- Two of these join the upper and lower plates of a robot's wrist, which hangs a gripper under a lifting ram. Datum: the wrist's vertical axis.
- The plates are 327 mm apart. The upper one is 120 mm wide in the direction of travel. The webs stand across from each other, with inner faces 128 mm from the axis, and reach from plate to plate.
- Hoses lie in a loose coil, 100 mm across, round the axis between them. A fitter must reach it once the outer cover is taken off, from the side that the webs face.
- A motor stands beside the webs in the direction of travel and has to stay accessible.
- Worst load: 3.8 kN in the direction of travel, 0.6 m below the upper plate, if the robot hits its end stops.
- 80 a year.

A closed tube would be stiffer, but it would bury the hose coil and block the motor. Two flat webs leave the motor's side open.

The crash load bends them edgewise, where a plate is strong: 3.8 kN x 0.6 m = 2.3 kN m at the upper weld. Two webs of 9.5 x 120 mm have a section modulus of 45,700 mm³ together, which gives 50 MPa in S235.

Each web has an upright slot, 60 x 200 mm, through which a hand or tool reaches the coil. It lies along the middle, where edgewise bending is low. The 30 mm strips beside it also bend under the shear, and reach about 80 MPa. The slot's round ends avoid sharp corners.

The web is as wide as the upper plate, 120 mm, and cut to 327 mm so that it sets the distance between the plates during welding. Outline and slot are laser cut in one pass.

CAD program (OpenSCAD, mm):

```openscad
// Wrist web, drawn lying flat: x is the direction of travel, y is upright and z points away from the wrist's axis.
//
// The origin is the middle of the inner face, which stands 128 mm from that axis.

$fn = 96;

SHEET = 1.52;
T10 = 9.53;
T13 = 12.7;
T16 = 15.88;
T19 = 19.05;
COVER_TOP = 1215;
RAM_FOOT = COVER_TOP - SHEET;
RING = [120, 180, 25];
RING_Z = 45;
RING_TOP = RING_Z + RING[2];
RING_RECESS = 3;
WEB_W = 120;
WEB_WINDOW = [60, 200];
BEAM_TOP = 756;
FLANGE_Z = BEAM_TOP + T19;
WHEEL_Z = FLANGE_Z + RING_TOP;
WRIST_BASE_Z = WHEEL_Z - RING_RECESS;
WEB_H = RAM_FOOT - T16 - T13 - WRIST_BASE_Z - T16;

module upright_slot(size) {
    hull()
        for (side = [-1, 1])
            translate([0, side * (size[1] - size[0]) / 2])
                circle(d = size[0]);
}

module wrist_web() {
    linear_extrude(height = T10)
        difference() {
            square([WEB_W, WEB_H], center = true);
            upright_slot(WEB_WINDOW);
        }
}

wrist_web();
```
